- Upper half of a slide-in battery's case, with the latch that keeps it in the aircraft.
- Datum: seam z = 0, front end y = 0, centreline x = 0.
- Lower half: outline 30 x 73, with a lip 0.6 high standing 0.53 inside it. Its partition ahead of the cell (front face y 8, top z 3.4, within x ±9.8) needs backing at the top.
- Cell: 26 wide, y 9.2 to 62.2, top z 3.4; it may swell or vent.
- Aircraft: rails at z 7.2 from x ±9.6 outward; a catch with front face y 54.4 and underside z 7.8; a roof opening 16.6 wide from y 55.8 aft.
- Latch travel ends on stops at z 3.8, from y 62.4.
- Charge board: top z -1.3, held down at (±11.7, 69.7).
- Openings centred on the seam: 10.1 x 4.5 in front; 8.4 x 3.6 and a 1.4 mm lamp hole (x 8.1) in the tail.
- Thumb release below 20 N; 100,000 a year.

A separate latch would need a spring and a pivot. Here a U-shaped slot cuts a tongue out of the roof, and the ABS moulding is its own spring.

The tongue is 16.2 mm wide and 1.6 mm thick, against 1 mm for the roof, and 21.3 mm long. A rib across the case carries its root. An 8 mm barb overlaps the catch by 0.7 mm, with 0.5 mm of play. Pressing the pad 17.6 mm from the root frees it at about 9 N. The root then sees 6 x 9.4 x 17.6 / (16.2 x 1.6²) = 24 MPa, which ABS stands briefly. The stops leave the barb 0.1 mm clear, to be tested.

The hollow pad, 16 x 7.2 mm, comes up through the aircraft's roof. The seam is relieved on the inside to take the lower half's lip, and is welded ultrasonically. Its 0.47 mm rim carries a bead to melt, 0.3 mm wide and 0.25 mm high, which stops short of the openings. A flat rim would have to melt over its whole width at once, and would weld in patches; the bead starts from a tip 0.05 mm wide. Its section of 0.04 mm² finds 0.06 mm² of room round the lip, so the rims can close. Six 1.6 mm holes vent the case, and two posts hold the charge board down.

The model, in CadQuery:

```python
"""Upper pack case. Its roof is cut into a sprung tongue that carries the barb and the black pad at the tail of the canopy, the aircraft's roof.

Drawn where it sits in the aircraft: the seam is at z 38 and the front end at y -9.5, where the brief has both at 0."""

import math
import cadquery as cq


def pairs(*places):
    """Each place and its mirror image."""
    return [(side * x, y) for x, y in places for side in (1, -1)]


RIB = 1.0
DRAFT = 1.0
PLAY = 0.1
BOSS_DRAFT = 0.6
LATCH_PAD_W, LATCH_PAD_Y, LATCH_PAD_Z = 16, (46.6, 53.8), 51.4
BOARD_T = 0.8
PACK_W, PACK_Y0, PACK_Y1, PACK_Z0, PACK_SEAM, PACK_Z1, PACK_WALL = 30, -9.5, 63.5, 30.85, 38, 44.8, 1
CELL_H = 9.5
CONTACT_W = 10
CONTACT_H = 4.4
TONGUE_Y = 32.6
TONGUE_T = 1.6
TONGUE_ROOT_L = 8
BARB_Y = 44.4
BARB_H = 1.1
PARTITION_Y, PARTITION_X, GRIP_RIBS_Y = -1.5, 9.8, (58.6, 60.8)
PACK_VENTS, PACK_VENT_D = pairs((7, -7), (10, -7), (9, 57.4)), 1.6
CHARGE_BOARD_Z = 35.9
CHARGE_POSTS = pairs((11.7, 60.2))
USB_W, USB_H, CHARGE_LAMP_X, CHARGE_LAMP_D = 8.4, 3.6, 8.1, 1.4  # window for a USB Micro-B socket
BEAD_W, BEAD_H, BEAD_SLOPE = 0.3, 0.25, 27  # its flanks leave a tip 0.05 wide


def slope(degrees):
    return math.tan(math.radians(degrees))


def oblong(width, length, radius=0):
    sketch = cq.Sketch().rect(width, length)
    return sketch.vertices().fillet(radius).reset() if radius else sketch


def prism(width, length, radius, z0, z1, draft=DRAFT):
    """An oblong at z0, drawn up or down to z1 and narrowing by its draft."""
    by = abs(z1 - z0) * slope(draft)
    end = oblong(width - 2 * by, length - 2 * by, radius and radius - by)
    return (
        cq.Workplane("XY")
        .placeSketch(oblong(width, length, radius), end.moved(cq.Location(cq.Vector(0, 0, z1 - z0))))
        .loft(ruled=True)
        .translate((0, 0, z0))
    )


def across(profile, half):
    """A side profile of (y, z) corners, drawn across from x = -half to x = half."""
    return cq.Workplane("YZ").polyline(profile).close().extrude(half, both=True)


def rib(x0, x1, y0, y1, tip_z, root_z):
    """A rib of that size at its tip, thickening toward its root."""
    return prism(x1 - x0, y1 - y0, 0, tip_z, root_z, -BOSS_DRAFT).translate(((x0 + x1) / 2, (y0 + y1) / 2, 0))


CELL_TOP, TONGUE_Z = PACK_Z0 + PACK_WALL + 0.05 + CELL_H, PACK_Z1 - PACK_WALL + TONGUE_T


def pack_prism(by, z1, draft=DRAFT):
    """The plan of the case, moved inward and drawn from the seam to z1."""
    return prism(PACK_W - 2 * by, PACK_Y1 - PACK_Y0 - 2 * by, 1.6 - by, PACK_SEAM, z1, draft).translate(
        (0, (PACK_Y0 + PACK_Y1) / 2, 0)
    )


def pack_half():
    """The tail stands out behind the canopy, with ribs on its flanks to pinch it by."""
    body = pack_prism(0, PACK_Z1).faces(">Z").edges().fillet(0.8)
    for y in GRIP_RIBS_Y:
        for side in (1, -1):
            grip = prism(1.4, 1.2, 0.5, PACK_SEAM, PACK_SEAM + 5.5)
            body = body.union(grip.translate((side * PACK_W / 2, y, 0)))
    vents = (
        cq.Workplane("XY", origin=(0, 0, PACK_Z1))
        .pushPoints(PACK_VENTS)
        .circle(PACK_VENT_D / 2)
        .extrude(-PACK_WALL)
    )
    return body.cut(pack_prism(PACK_WALL, PACK_Z1 - PACK_WALL)).cut(vents)


def weld_bead():
    """The bead under the rim that melts in the weld. It stops short of the windows, to keep its melt out of them."""
    middle = (PACK_WALL / 2 - 0.03) / 2
    gaps = [(-CONTACT_W / 2, CONTACT_W / 2, PACK_Y0), (-USB_W / 2, CHARGE_LAMP_X + CHARGE_LAMP_D / 2, PACK_Y1)]
    bead = pack_prism(middle - BEAD_W / 2, PACK_SEAM - BEAD_H, BEAD_SLOPE).cut(
        pack_prism(middle + BEAD_W / 2, PACK_SEAM - BEAD_H, -BEAD_SLOPE)
    )
    for x0, x1, y in gaps:
        bead = bead.cut(cq.Workplane("XY").box(x1 - x0 + 1, 2.6, 2).translate(((x0 + x1) / 2, y, PACK_SEAM)))
    return bead


def latch_pad(by=0):
    y0, y1 = LATCH_PAD_Y
    return prism(
        LATCH_PAD_W - 2 * by, y1 - y0 - 2 * by, 1.5 - by, PACK_Z1 - (2 if by else 0.5), LATCH_PAD_Z - by
    ).translate((0, (y0 + y1) / 2, 0))


half, end, roof = LATCH_PAD_W / 2 + 0.1, LATCH_PAD_Y[1] + 0.1, PACK_Z1 - 0.6
case = pack_half().union(weld_bead())
case = case.cut(pack_prism(PACK_WALL / 2 - 0.03, PACK_SEAM + 0.65))

# In the seam: for the blade socket in front, and for the USB socket and the charging lamp in the tail.
for width, height, y in ((CONTACT_W + PLAY, CONTACT_H + PLAY, PACK_Y0), (USB_W, USB_H, PACK_Y1)):
    case = case.cut(cq.Workplane("XY").box(width, 2.6, height).translate((0, y, PACK_SEAM)))
case = case.cut(
    cq.Workplane("XZ", origin=(CHARGE_LAMP_X, PACK_Y1 + 1, PACK_SEAM)).circle(CHARGE_LAMP_D / 2).extrude(2.3)
)

slot = (
    cq.Workplane("XY", origin=(0, 0, PACK_Z1))
    .polyline([
        (half, TONGUE_Y), (half + 1, TONGUE_Y), (half + 1, end + 1), (-half - 1, end + 1),
        (-half - 1, TONGUE_Y), (-half, TONGUE_Y), (-half, end), (half, end),
    ])
    .close()
    .extrude(-PACK_WALL)
)
case = case.cut(slot)

start = TONGUE_Y - TONGUE_ROOT_L  # the tongue is thicker than the roof, and a rib across the case carries its root
case = case.union(across([(start, PACK_Z1), (end, PACK_Z1), (end, TONGUE_Z), (start + 3, TONGUE_Z)], half))
case = case.union(
    rib(0.6 - PACK_W / 2, PACK_W / 2 - 0.6, TONGUE_Y - RIB - 0.2, TONGUE_Y - 0.2, CELL_TOP + 1.1, roof)
)
case = case.union(latch_pad().faces(">Z").edges().fillet(0.5))
case = case.cut(latch_pad(PACK_WALL))
case = case.union(
    across(
        [
            (BARB_Y - 3.4, TONGUE_Z - 0.3),
            (BARB_Y, TONGUE_Z - 0.3),
            (BARB_Y, TONGUE_Z + BARB_H),
            (BARB_Y - 0.6, TONGUE_Z + BARB_H),
        ],
        4,
    )
)
for x0, x1 in ((5, PARTITION_X), (-PARTITION_X, -5)):  # they back the partition's top
    case = case.union(rib(x0, x1, PARTITION_Y - RIB - PLAY / 2, PARTITION_Y - PLAY / 2, CELL_TOP - 1, roof))

post_z = CHARGE_BOARD_Z + BOARD_T
for x, y in CHARGE_POSTS:
    post = cq.Solid.makeCone(
        0.9, 0.9 + (roof - post_z) * slope(BOSS_DRAFT), roof - post_z, cq.Vector(x, y, post_z), cq.Vector(0, 0, 1)
    )
    case = case.union(cq.Workplane(obj=post))

result = case
```
